The fixed foot of a palletizing robot (600 a year) carries the turning reducer and takes up to 30 kN m of tilting and 12 kN m of twist from the drive, or 31 kN m of twist when the arm runs into its end stop. From the turning axis at floor-plate level, x forward: four M24 bolts on 630 × 570 mm and 20 mm pins at (345, −205) and (−225, 318) hold it down; the reducer's 440 mm spigot and 520 mm flange sit at height 205, on 24 M12 screws on a 485 mm circle; a 330 × 204 mm connector panel stands upright at x = −470, centred at height 116, with a 280 × 156 mm way in. At the rear, on a level floor at height 246, an end-stop slider runs between two steel tubes, 150 × 50 × 30 mm, at radius 283 and ±41°, which push back with up to 108 kN; a pin sweeps past at radii 224 to 286 from height 279, other parts from 302. The slider reaches out to radius 328, under a guide plate on four M6 screws. The reducer's oil leaves its spigot on the right (−y) at height 190. Ten M6 screws hold the panel, and one each a harness clamp and an earth lead; an 8 mm hole at −42° and height 245 takes a pin of the zero gauge.

The piece has to be stiff, hollow for cables and full of machined seats, and its weight does no harm on the floor. Grey iron, sand cast with one core, suits that.

A drum of 338 mm radius with 40 mm walls carries the reducer straight down to a 760 × 700 mm foot, except over some 120° at the rear, where the buttress's 32 mm outer wall stands in for it on both sides of the panel's way in, and bridges that 280 mm gap above height 194. Tilting puts 30 / 0.57 / 2 = 26 kN on each of two M24 bolts, which is light for that size. The end stop's twist, 108 × 0.283 = 31 kN m, would put 31 / 0.774 = 40 kN on each of the two 20 mm pins if the bolts' friction gave no help; that is 127 MPa in shear, which they bear. The seat ring is 40 mm thick, so the M12 threads get 26 mm.

The stop's track is milled into a rear buttress that reaches down to the foot. It is hollow below, with a 22 mm floor, so that the metal stays even. The tubes stand against the ends of the track, and their push goes into the casting rather than into screws.

A box at the rear takes the connector panel. The outer walls, except the panel's face, draft away from the underside, and the top stays at 298 mm, 4 mm under the rotating parts, with its rim 6 mm outside the pin's path.

The part in build123d (millimetres):

```python
"""Base."""

import math
from collections import namedtuple
from functools import cache
from build123d import *

DRAFT, STOCK, LEAD_IN = 1.5, 4, 1
SLIP = 0.04
PITCH = {3: 0.5, 4: 0.7, 5: 0.8, 6: 1, 8: 1.25, 10: 1.5, 12: 1.75, 16: 2, 20: 2.5, 24: 3}
CLEAR = {3: 3.4, 4: 4.5, 5: 5.5, 6: 6.6, 8: 9, 10: 11, 12: 13.5, 16: 17.5, 24: 26}
FINE = 1.5  # pitch of oil plugs and other fine threads
Reducer = namedtuple("Reducer", "outer flange spigot front back carrier output rear hollow pcd screw count rings sump", defaults=(0,))
WAIST_REDUCER = Reducer(520, 28, 440, 30, 91, 390, 33, 103, 138, 485, 12, 24, (-7, -23), 11)
ARM_REDUCER = Reducer(395, 30, 340, 48, 60, 280, 54, 62, 52, 370, 12, 32, (-7, 52))


def polar(r, angle, about=(0, 0)):
    return (about[0] + r * math.cos(math.radians(angle)), about[1] + r * math.sin(math.radians(angle)))


def circle_of(pcd, count, first=0, about=(0, 0)):
    return [polar(pcd / 2, first + 360 * k / count, about) for k in range(count)]


def corners(a, b, about=(0, 0)):
    return [(about[0] + i * a / 2, about[1] + k * b / 2) for i, k in ((1, 1), (-1, 1), (-1, -1), (1, -1))]


def belt(discs):
    """The face inside a belt laid anticlockwise round discs (x, y, r); a negative r is a hollow curve."""
    lines = []
    for (x0, y0, r0), (x1, y1, r1) in zip(discs, [*discs[1:], discs[0]]):
        out = math.degrees(math.atan2(y1 - y0, x1 - x0) - math.acos((r0 - r1) / math.hypot(x1 - x0, y1 - y0)))
        lines.append((polar(r0, out, (x0, y0)), polar(r1, out, (x1, y1))))
    edges = []
    for (a, b), (c, _) in zip(lines, [*lines[1:], lines[0]]):
        edges += [Edge.make_line(a, b), Edge.make_tangent_arc(b, Vector(b) - Vector(a), c)]
    return Face(Wire(edges))


def sector(r0, r1, angle, corner, past=0):
    """Part of a ring, on both sides of -X, with round corners. Its ends lie parallel to the radii at that angle, and so far past them."""
    ends = [(r, angle + math.degrees(math.asin(past / r))) for r in (r0, r1)]
    inner, outer = [Edge.make_three_point_arc(*(polar(r, 180 + k * way * a) for k in (-1, 0, 1))) for (r, a), way in zip(ends, (-1, 1))]
    face = Face(Wire([outer, Edge.make_line(outer @ 1, inner @ 0), inner, Edge.make_line(inner @ 1, outer @ 0)]))
    return face.fillet_2d(corner, face.vertices())


def drafted(prism):
    return prism.draft(prism.faces().filter_by(Axis.Z, reverse=True), Plane.XY, DRAFT)


def slab(discs, z0, z1, parting=None, edge=0):
    """A cast plate from z0 to z1 with a face's or the belt's outline at the parting, drafted away from it, its rims rounded."""
    parting = z0 if parting is None else parting
    outline = discs if isinstance(discs, Face) else belt(discs) if len(discs) > 1 else Pos(*discs[0][:2]) * Face(Wire.make_circle(discs[0][2]))
    with BuildPart() as plate:
        for z in {z0, z1} - {parting}:
            rise = (0, 0, abs(z - parting))
            half = drafted(Solid.extrude(outline, rise)) if outline is discs else Solid.extrude_taper(outline, rise, DRAFT)
            add(Pos(0, 0, parting) * (half if z > parting else half.mirror(Plane.XY)))
            if edge:
                fillet(plate.faces().sort_by(Axis.Z)[-1 if z > parting else 0].edges(), edge)
    return plate.part


def rod(d, z0, z1, at=((0, 0),), on=Plane.XY, mode=Mode.ADD):
    """Round bosses of diameter d from z0 to z1."""
    add([on * Pos(x, y, min(z0, z1)) * Solid.make_cylinder(d / 2, abs(z1 - z0)) for x, y in at], mode=mode)


def bore(d, z0, z1, at=((0, 0),), on=Plane.XY):
    rod(d, z0, z1, at, on, Mode.SUBTRACT)


def block(x0, x1, y0, y1, z0, z1, mode=Mode.ADD):
    add(Pos(x0, y0, z0) * Solid.make_box(x1 - x0, y1 - y0, z1 - z0), mode=mode)


def flare(lead):
    """By how much a lead-in (length, angle to the axis) changes a diameter."""
    return 2 * lead[0] * math.tan(math.radians(lead[1]))


Pad = namedtuple("Pad", "way at d high island", defaults=(12, 0))  # a faced circle, or a ring round a spigot
Flat = namedtuple("Flat", "way box")  # a faced rectangle: the box of metal that goes
Seat = namedtuple("Seat", "way at steps cast groove fit lead", defaults=(0, None, True, (LEAD_IN, 45)))  # steps (d, depth); groove (d, from, to); lead (depth, angle)
Holes = namedtuple("Holes", "way at d depth sink ream mouth", defaults=(None, False, 0))  # sink: counterbore (d, depth); mouth: countersink
Taps = namedtuple("Taps", "way at d depth drilled pitch", defaults=(None, None))
WAYS = {"+X": (1, 0, 0), "-X": (-1, 0, 0), "+Y": (0, 1, 0), "-Y": (0, -1, 0), "+Z": (0, 0, 1), "-Z": (0, 0, -1)}
ORIGIN = [(0, 0)]


def on(way, level, points=ORIGIN):
    """Points on the face that looks along way; each is given by its two other coordinates, in the order x, y, z."""
    k = "XYZ".index(way[1])
    return way, [(*p[:k], level, *p[k:]) for p in points]


def direction(way):
    """A way is an axis by its name, or a vector."""
    return WAYS.get(way, way)


def at_place(place, points=ORIGIN):
    """Points on a slanted face, which looks along the place's Z."""
    return tuple(Plane(place).z_dir), [tuple((place * Pos(p)).position) for p in points]


def facing(at, angle, z):
    """A place on an edge: its Z looks out toward the angle, and its X runs along the edge."""
    return Plane((*at, z), (*polar(1, angle - 90), 0), (*polar(1, angle), 0)).location


def tap_sizes(taps):
    """Pitch, core diameter and drilled depth of tapped holes."""
    pitch = taps.pitch or PITCH[taps.d]
    return pitch, taps.d - pitch, taps.drilled or taps.depth + 3 * pitch


def machine(cuts):
    """Cuts the features, one after the other, from the part that is being built."""
    for cut in cuts.values():
        if isinstance(cut, Flat):
            block(*cut.box, mode=Mode.SUBTRACT)
            continue
        if isinstance(cut, Pad):
            edge = [(cut.island, cut.high), (cut.d, cut.high), (cut.d, 0), (cut.island, 0)]
        else:
            if isinstance(cut, Seat):
                steps = list(cut.steps)
                if cut.groove:
                    steps = [(steps[0][0], cut.groove[1]), (cut.groove[0], cut.groove[2]), *steps]
            elif isinstance(cut, Taps):
                _, core, drilled = tap_sizes(cut)
                steps = [(cut.d, cut.depth)] + [(core, drilled)] * (drilled > cut.depth)
            else:
                steps = [cut.sink] * bool(cut.sink) + [(cut.d, cut.depth)]
            wall = [p for (d, deep), top in zip(steps, [0, *(s[1] for s in steps)]) for p in ((d, -top), (d, -deep))]
            if isinstance(cut, Seat) and cut.fit:
                wall[:1] = [(steps[0][0] + flare(cut.lead), 0), (steps[0][0], -cut.lead[0])]
            if isinstance(cut, Holes) and cut.mouth:
                wall[:1] = [(cut.mouth, 0), (cut.d, (cut.d - cut.mouth) / 2)]
            edge = [(0, 0), *wall, (0, -steps[-1][1])]
        tool = Solid.revolve(Face(Wire.make_polygon([(d / 2, 0, z) for d, z in edge])), 360, Axis.Z)
        add([place * tool for place in places(cut)], mode=Mode.SUBTRACT)


def places(cut, lift=0):
    """Where screws, pins and rings stand on a feature: Z points out of the metal."""
    return [Plane(p, z_dir=direction(cut.way)).location * Pos(0, 0, lift) for p in cut.at]


def zero_hole(place):
    """Each axis has one on either side of its joint. At zero, the mastering gauge's two pins enter both"""
    return Holes(*at_place(place), 8, 12, ream=True)


def bolt_ring(unit, turn=0):
    return circle_of(unit.pcd, unit.count, turn + 180 / unit.count * (unit != ARM_REDUCER))


FOOT_BOLTS, FOOT_T = corners(630, 570), 37
GUIDE_PINS, GUIDE_PIN = [(345, -205), (-225, 318)], 20
DRUM_R, DRUM_H, RIM_R, BASE_H, BASE_WALL = 338, 212, 324, 298, 40
WAIST_SEAT, BASE_DECK = 205, 165
DRAIN_D, DRAIN_Z, DRAIN_Y = 8.5, -15, -333  # the waist's oil leaves from the sump between its reducer's lower bearing and seal, between two O-rings
ZERO_ANGLE = -42
PANEL_X = -470
PANEL_Z = 116
OPENING_W, OPENING_H = 280, 156
SERVICE_AT = (59, 0)
PLATE_SCREWS, SERVICE_SCREWS = ([(x, y) for x in row for y in (-90, 90)] for row in ((-153, -94), [SERVICE_AT[0] + 94 * k for k in (-1, 0, 1)]))
PANEL_SCREWS = PLATE_SCREWS + SERVICE_SCREWS
LINTEL_X, BASE_EARTH = -320, (100, 180)  # inside the connector box
POST_D, BASE_POST = 26, (-215, 35, 100)  # a cast post under the deck carries the harness clamp
CRUSH_LENGTH = 150
CRUSH_H = 30
CRUSH_R, CRUSH_ANGLE, CRUSH_SCREW = 283, 41, (55, 0)
CRUSH_TUBES = [Rot(0, 0, side * CRUSH_ANGLE) * Pos(-CRUSH_R, 0) * Rot(0, 0, -90 * side) for side in (1, -1)]  # X runs from nose to foot
TRACK_R, TRACK_Z, TRACK_FLOOR, SLIDER_PLAY = 328, 246, 22, 0.5
BUTTRESS_R, BUTTRESS_ANGLE, BUTTRESS_Z = 366, 67, TRACK_Z + CRUSH_H + SLIDER_PLAY
GUIDE_SCREWS = [polar(TRACK_R + 15, 180 + 15 * (k - 1.5)) for k in range(4)]
BASE_CUTS = {
    "underside": Flat("-Z", (-490, 390, -360, 360, -9, 0)),
    "bolt holes": Holes(*on("-Z", 0, FOOT_BOLTS), CLEAR[24], FOOT_T + 4),
    "guide pins": Holes(*on("-Z", 0, GUIDE_PINS), GUIDE_PIN + SLIP, 24, ream=True),
    "post screws": Taps("-Z", [BASE_POST], 6, 14),
    "bolt seats": Pad(*on("+Z", FOOT_T, FOOT_BOLTS), 50, 6),
    "reducer face": Pad(*on("+Z", WAIST_SEAT), WAIST_REDUCER.outer + 8, STOCK + 1, WAIST_REDUCER.spigot - 30),
    "reducer bore": Seat(*on("+Z", WAIST_SEAT), [(WAIST_REDUCER.spigot, WAIST_SEAT - BASE_DECK + 1)], cast=WAIST_REDUCER.spigot - 12),
    "reducer bolts": Taps(*on("+Z", WAIST_SEAT, bolt_ring(WAIST_REDUCER)), 12, 26),
    "crush tube screws": Taps(*on("+Z", TRACK_Z, [tuple((tube * Pos(CRUSH_SCREW)).position)[:2] for tube in CRUSH_TUBES]), 6, 16),
    "guide screws": Taps(*on("+Z", BUTTRESS_Z, GUIDE_SCREWS), 6, 14),
    "drain plug": Taps(*on("-Y", DRAIN_Y, [(0, WAIST_SEAT + DRAIN_Z)]), 16, 14, pitch=FINE),
    "drain": Holes(*on("-Y", DRAIN_Y, [(0, WAIST_SEAT + DRAIN_Z)]), DRAIN_D, 2 - DRAIN_Y - WAIST_REDUCER.spigot / 2),
    "zero hole": zero_hole(facing(polar(337, ZERO_ANGLE), ZERO_ANGLE, 245)),
    "earth screw": Taps(*on("-X", LINTEL_X, [BASE_EARTH]), 6, 12),
    "panel face": Flat("-X", (PANEL_X - STOCK, PANEL_X, -185, 185, -STOCK, 240)),
    "panel screws": Taps(*on("-X", PANEL_X, [(-a, PANEL_Z + b) for a, b in PANEL_SCREWS]), 6, 14),
}


def stop_track(stock=0):
    """Open toward the reducer, whose spigot guides the slider on that side; the crush tubes stand against its ends."""
    return sector(WAIST_REDUCER.outer / 2 - 8, TRACK_R - stock, CRUSH_ANGLE, 10.5, CRUSH_LENGTH / 2 - stock)


@cache
def base_outside():
    with BuildPart() as base:
        add(slab([(x, y, 110) for x, y in corners(540, 480)], -STOCK, FOOT_T + 3, edge=10))
        add(slab([(0, 0, DRUM_R)], -STOCK, DRUM_H, edge=12))
        add(slab([(0, 0, RIM_R)], -STOCK, BASE_H, edge=8))
        add(slab([(x, y, 10) for x, y in corners(220, 335, (PANEL_X + 112, 0))], -STOCK, 232, edge=3))  # connector box
        block(PANEL_X - 20, PANEL_X - STOCK, -200, 200, -10, 240, Mode.SUBTRACT)
        add(slab([(*polar(318, ZERO_ANGLE + a), 26) for a in (-5, 5)], -STOCK, 268, edge=8))  # zero-mark lug
        add(slab([(*polar(318, a), 22) for a in (12, 28)], -STOCK, 244, edge=6))
        add(slab([(*polar(326, a), 22) for a in (55, 59)], -STOCK, 192, edge=6))  # upright rib
        add(slab([(0, 0, 292)], WAIST_SEAT - 3, BASE_H + 1, BASE_H + 1, edge=10), mode=Mode.SUBTRACT)
        add(slab([(0, 0, WAIST_REDUCER.outer / 2 + 12)], WAIST_SEAT - 12, WAIST_SEAT + STOCK))
        add(slab(sector(270, BUTTRESS_R, BUTTRESS_ANGLE + 3, 10), BUTTRESS_Z - STOCK, BASE_H + 1, BASE_H + 1, 3), mode=Mode.SUBTRACT)
        add(slab(sector(WAIST_REDUCER.outer / 2, BUTTRESS_R, BUTTRESS_ANGLE, 20, -STOCK), -STOCK, BUTTRESS_Z + STOCK))
        add(slab(stop_track(STOCK - 1), TRACK_Z + STOCK, BASE_H, BASE_H, 3), mode=Mode.SUBTRACT)
    return base.part


@cache
def base_core():
    with BuildPart() as core:
        with BuildSketch(Plane.YZ.offset(PANEL_X - 30)):
            with Locations((0, PANEL_Z)):
                RectangleRounded(OPENING_W, OPENING_H, 14)
        extrude(amount=255)
        block(LINTEL_X, 0, -OPENING_W, OPENING_W, BASE_DECK - 2, BASE_H, Mode.SUBTRACT)
        add(slab(sector(282, BUTTRESS_R - 32, BUTTRESS_ANGLE, 16, -30), -STOCK, TRACK_Z - TRACK_FLOOR, edge=6))  # hollow under the stop's track
        block(LINTEL_X - 10, LINTEL_X + 25, -BASE_EARTH[0], BASE_EARTH[0], PANEL_Z, PANEL_Z + OPENING_H / 2)
        for y in (-BASE_EARTH[0], BASE_EARTH[0]):
            block(LINTEL_X, -240, y - 11, y + 11, BASE_DECK - 2, BASE_H, Mode.SUBTRACT)  # ribs; one takes the earth screw
        add(slab([(0, 0, DRUM_R - BASE_WALL)], -STOCK, BASE_DECK, edge=12))
        add(slab([(0, 0, WAIST_REDUCER.spigot / 2 - 4)], BASE_DECK - 5, WAIST_SEAT + 30))
        bore(POST_D, BASE_POST[2], BASE_DECK + 1, [BASE_POST[:2]])
    return core.part


with BuildPart() as base:
    add(base_outside())
    add(base_core(), mode=Mode.SUBTRACT)
    extrude(Pos(0, 0, BUTTRESS_Z) * sector(250, BUTTRESS_R, BUTTRESS_ANGLE, 10), 2 * STOCK, dir=(0, 0, 1), mode=Mode.SUBTRACT)
    extrude(Pos(0, 0, TRACK_Z) * stop_track(), BASE_H - TRACK_Z, dir=(0, 0, 1), mode=Mode.SUBTRACT)
    machine(BASE_CUTS)

result = base.part
```
